In a quadcopter's frame, each arm's root is a 32 mm tube that lies midway between two flat plates 36 mm apart, and this piece fills the space between one plate and the tube, with an identical piece opposite. Measured from the tube's axis, the plates have holes for M3 bolts 19.5 mm to each side and are 50 mm wide there; a 3 mm dowel in the tube stands 1.7 mm proud of its crown and must fix the tube lengthwise and in rotation. Two pairs, 46 mm apart, hold each arm, and a hard landing puts 70 N on the motor 324 mm beyond the outer pair, so one piece takes up to 560 N; 480 are needed a year.

The tube must be gripped before the plates bottom, so I make the block 17.5 mm high, which leaves a 1 mm gap between the two halves. The 16 mm seat radius leaves a crown of 2 mm under the plate. That is enough, because the plate backs it: 560 N over a seat 32 x 8 mm is only 2.2 MPa.

I mill it from 6061 plate, 8 mm thick, with outline and seat in one set-up, so the seat runs parallel to the face that meets the plate. The width of 48 leaves 2.8 mm outside the 3.4 mm bolt holes and 1.8 mm between them and the seat.

A 3.1 mm hole through the crown takes the dowel with 0.1 play. Only one half of a pair needs it, but every piece gets it, so there is one part to make and no wrong way to fit it.

CAD program (CadQuery, mm):

```python
"""Socket clamp. The hole in its crown takes a pin of the socket, which places and clocks the socket in the frame."""

import cadquery as cq

CLEAR = {2: 2.4, 2.5: 2.9, 3: 3.4, 4: 4.5, 5: 5.5}
CLAMP_GAP = 1
PIN_HOLE = 3.1
PLATE_GAP = 36
CLAMP_W = 48
CLAMP_T = 8
CLAMP_BOLT = 19.5
SOCKET_D = 32
SIDES = (-1, 1)


def seat_block(tube, width, height, thickness, bolt):
    """Half of a tube clamp; the tube lies along z, and the bolts along y."""
    bore = cq.Workplane("XY").circle(tube / 2).extrude(thickness / 2, both=True)
    return (
        cq.Workplane("XY")
        .center(0, (height + CLAMP_GAP / 2) / 2)
        .rect(width, height - CLAMP_GAP / 2)
        .extrude(thickness / 2, both=True)
        .cut(bore)
        .copyWorkplane(cq.Workplane("ZX", origin=(0, height, 0)))
        .pushPoints([(0, i * bolt) for i in SIDES])
        .hole(CLEAR[3], height)
    )


clamp = (
    seat_block(SOCKET_D, CLAMP_W, PLATE_GAP / 2, CLAMP_T, CLAMP_BOLT)
    .copyWorkplane(cq.Workplane("ZX", origin=(0, PLATE_GAP / 2, 0)))
    .pushPoints([(0, 0)])
    .hole(PIN_HOLE, PLATE_GAP / 2)
)

result = clamp
```
